- What it does: holds at least 30 microtubes of 1.5 mL and brings them to the temperature of the plate under it, while shaking at up to 1,800 rpm.
- Tubes: 10.8 across, 40 long, tapering to the tip, rim 13. They must stand 8 mm or more out of the block.
- Datum: centre of the plate's flat top. M4 threads there at (±37.5, ±23.25), 8 deep, hold the block. Users undo it with one hand tool.
- A tray floor 2 mm thick lies on the plate outside an opening of 99 × 71.5, which widens at 45° from 0.5 above the plate to 102 × 74.5 at the floor's top. Ribs on the floor carry the slope on to 104 × 76.5, 3 above the plate, and lean away from there up. The block must not rest on the tray.
- Cover: narrows upward to 119 × 79 inside, roof 48.9 above the plate, tubes included.
- Less mass means faster heating and less shaking force.
- 8 to 100 °C; 70% ethanol; autoclave.
- 2,000 a year.

Seven by five wells at 15 × 15.5 mm make 35 places in 103.4 × 75.9 mm. The rims are 13 mm, so neighbours clear each other by 2 mm.

The block is 6061, 34 mm high and milled. Each well is 11.2 mm across with a 0.5 mm lead-in, then tapers like the tube for close contact. It ends 31 mm down, so a tube stands at least 9 mm proud, near 43 mm above the plate and under the roof. About 3 mm of metal remains below.

Saw slits, 1.6 mm wide and 25 mm deep, part the wells into posts with walls of 1.1 mm at the thinnest below the lead-in. They take out 33 cm³, 90 g. Where they cross, 7.5 mm pockets sink to the slits' floor; four of these lie over the plate's threads and take M4 socket heads, so no well is lost to a screw.

A 3 mm chamfer round the bottom leaves a 97.4 × 69.9 mm foot that drops inside the tray's opening and guides the block in.

The part in build123d (millimetres):

```python
"""Tube block."""

import math
from build123d import *

UP = (Align.CENTER, Align.CENTER, Align.MIN)
CUT = Mode.SUBTRACT


def four(x, y, about=(0, 0)):
    return [(about[0] + i * x, about[1] + j * y) for j in (-1, 1) for i in (-1, 1)]


BLOCK_H = 34
COLUMNS, ROWS, PITCH_X, PITCH_Y, SLIT_W, SLIT_DEPTH, CROSSING_D = 7, 5, 15, 15.5, 1.6, 25, 7.5
BLOCK_W, BLOCK_D = COLUMNS * PITCH_X - SLIT_W, ROWS * PITCH_Y - SLIT_W
TUBE_D, TUBE_LEAD_IN = 11.2, 0.5
TUBE_STRAIGHT, TUBE_CONE, TUBE_NECK, TUBE_TIP_D, TUBE_DEPTH, DRILL_POINT = 11.5, 11, (6.5, 26), 5.2, 30, 140  # the tube's own cone
BLOCK_HOLES, BLOCK_CHAMFER = four(2.5 * PITCH_X, 1.5 * PITCH_Y), 3

r, neck, tip, point = TUBE_D / 2, TUBE_NECK[0] / 2, TUBE_TIP_D / 2, math.tan(math.radians(DRILL_POINT / 2))
with BuildPart() as cutter:
    with BuildSketch(Plane.XZ):
        Polygon((0, 0), (0, -TUBE_DEPTH - tip / point), (tip, -TUBE_DEPTH), (tip, -TUBE_NECK[1] - (neck - tip) / point), (neck, -TUBE_NECK[1]),
                (neck, -TUBE_STRAIGHT - (r - neck) / math.tan(math.radians(TUBE_CONE))), (r, -TUBE_STRAIGHT), (r, -TUBE_LEAD_IN), (r + TUBE_LEAD_IN, 0), align=None)
    revolve()
with BuildPart() as block:
    Box(BLOCK_W, BLOCK_D, BLOCK_H, align=UP)
    chamfer(block.edges().group_by(Axis.Z)[0], BLOCK_CHAMFER)
    with Locations((0, 0, BLOCK_H)):
        with GridLocations(PITCH_X, PITCH_Y, COLUMNS, ROWS):
            add(cutter.part, mode=CUT)
    with BuildSketch(Plane.XY.offset(BLOCK_H)):
        with GridLocations(PITCH_X, 0, COLUMNS - 1, 1):
            Rectangle(SLIT_W, BLOCK_D)
        with GridLocations(0, PITCH_Y, 1, ROWS - 1):
            Rectangle(BLOCK_W, SLIT_W)
        with GridLocations(PITCH_X, PITCH_Y, COLUMNS - 1, ROWS - 1):
            Circle(CROSSING_D / 2)
    extrude(amount=-SLIT_DEPTH, mode=CUT)
    with Locations(*BLOCK_HOLES):
        Hole(2.25)

result = block.part
```
